This part ties a frame rail to the end box of a robot that hangs on a tilted solar table. Datum: the beam's centre plane (x), the inboard face of the end panel (y, inboard positive), and a base plane for z.

- End panel: M6 threads at x -152, z 160 and 190, and at x -183, z 116 and 138. A clamp bar bears on the lower two, over x -193 to -160, z 106 to 148.
- Rail: outer face at x -197, z 150 to 205, starting at y 8. M6 bolts cross it at y 22, 51 and 138, each at z 161 and 194.
- The box's side is at x -200; only bolt heads may pass it.
- A bearing housing on the panel reaches up to z 96.
- Load: 243 N along the rail, with a moment of 54 N m that pries the lower edge off the panel.
- Outdoors. 400 a year.

Two faces at right angles, one on the panel and one on the rail, make this a folded angle. 3 mm 5052 fills the space between the rail and the box's side exactly, and laser and brake need no tooling.

The prying moment sets the height. I carry the plate down to z 105, well below the rail, so the panel screws spread over 74 mm: 54 / 0.074 is about 0.7 kN at the bend, before the bar's leverage. On the rail's height alone they would be only 30 mm apart. The flange reaches in to x -140 to take the upper pair, whose heads then lie beside the rail.

The other leg runs 155 mm along the rail past all six bolts. Beyond y 104 it is only as high as the rail. It has two windows, one under the rail and one between the bolt rows. Tumbling breaks the edges before powder coating.

The part in CadQuery (millimetres):

```python
"""Left side plate."""

import cadquery as cq

STOUT = 3
BEND_R = {STOUT: 4}
CLEAR = {6: 6.6}
RAIL_H = 55
RAIL_OUT, RAIL_TOP = 197, 205
RAIL_LOW, RAIL_Z = RAIL_TOP - RAIL_H, RAIL_TOP - RAIL_H / 2
BOLT_ROWS = (RAIL_Z - 16.5, RAIL_Z + 16.5)
BOLT_COLUMNS = (22, 51, 138)
BOX_HALF = 200
SIDE_LENGTH, SIDE_LOW, APRON_LENGTH, SIDE_FLANGE_X = 155, 105, 104, 140
WINDOW_Y, WINDOW_Z, UPPER_WINDOW_Y, UPPER_WINDOW_Z = (15, 88), (123, 147), (62, 129), (168, 187)
SIDE_SCREWS = ((152, 190), (152, 160))
BACKING_SCREWS = ((183, 116), (183, 138))


def front(y):
    """The plane across the beam at y, drawn in x and z; it extrudes toward -y."""
    return cq.Workplane("XZ", origin=(0, y, 0))


def flank(x):
    """The plane along the beam at x, drawn in y and z; it extrudes toward +x."""
    return cq.Workplane("YZ", origin=(x, 0, 0))


def span(u, v):
    """The block through the side between two pairs of coordinates."""
    return (
        flank(RAIL_OUT)
        .center((u[0] + u[1]) / 2, (v[0] + v[1]) / 2)
        .rect(u[1] - u[0], v[1] - v[0])
        .extrude(STOUT)
    )


def make_right_side_plate():
    r, middle = BEND_R[STOUT], (SIDE_LOW + RAIL_TOP) / 2
    plate = (
        cq.Workplane("XY", origin=(0, 0, SIDE_LOW))
        .polyline([
            (SIDE_FLANGE_X, 0),
            (BOX_HALF, 0),
            (BOX_HALF, SIDE_LENGTH),
            (RAIL_OUT, SIDE_LENGTH),
            (RAIL_OUT, STOUT),
            (SIDE_FLANGE_X, STOUT),
        ])
        .close()
        .extrude(RAIL_TOP - SIDE_LOW)
        .edges(cq.selectors.NearestToPointSelector((RAIL_OUT, STOUT, middle)))
        .fillet(r)
        .edges(cq.selectors.NearestToPointSelector((BOX_HALF, 0, middle)))
        .fillet(r + STOUT)
    )
    notch = span((APRON_LENGTH, SIDE_LENGTH), (SIDE_LOW, RAIL_LOW)).edges("|X and <Y and >Z").fillet(6)
    window = span(WINDOW_Y, WINDOW_Z).edges("|X").fillet(3)
    upper_window = span(UPPER_WINDOW_Y, UPPER_WINDOW_Z).edges("|X").fillet(5)
    bolts = (
        flank(RAIL_OUT)
        .pushPoints([(y, z) for y in BOLT_COLUMNS for z in BOLT_ROWS])
        .circle(CLEAR[6] / 2)
        .extrude(STOUT)
    )
    screws = (
        front(STOUT)
        .pushPoints(SIDE_SCREWS + BACKING_SCREWS)
        .circle(CLEAR[6] / 2)
        .extrude(STOUT)
    )
    return plate.cut(notch).cut(window).cut(upper_window).cut(bolts).cut(screws)


result = make_right_side_plate().mirror("YZ")
```
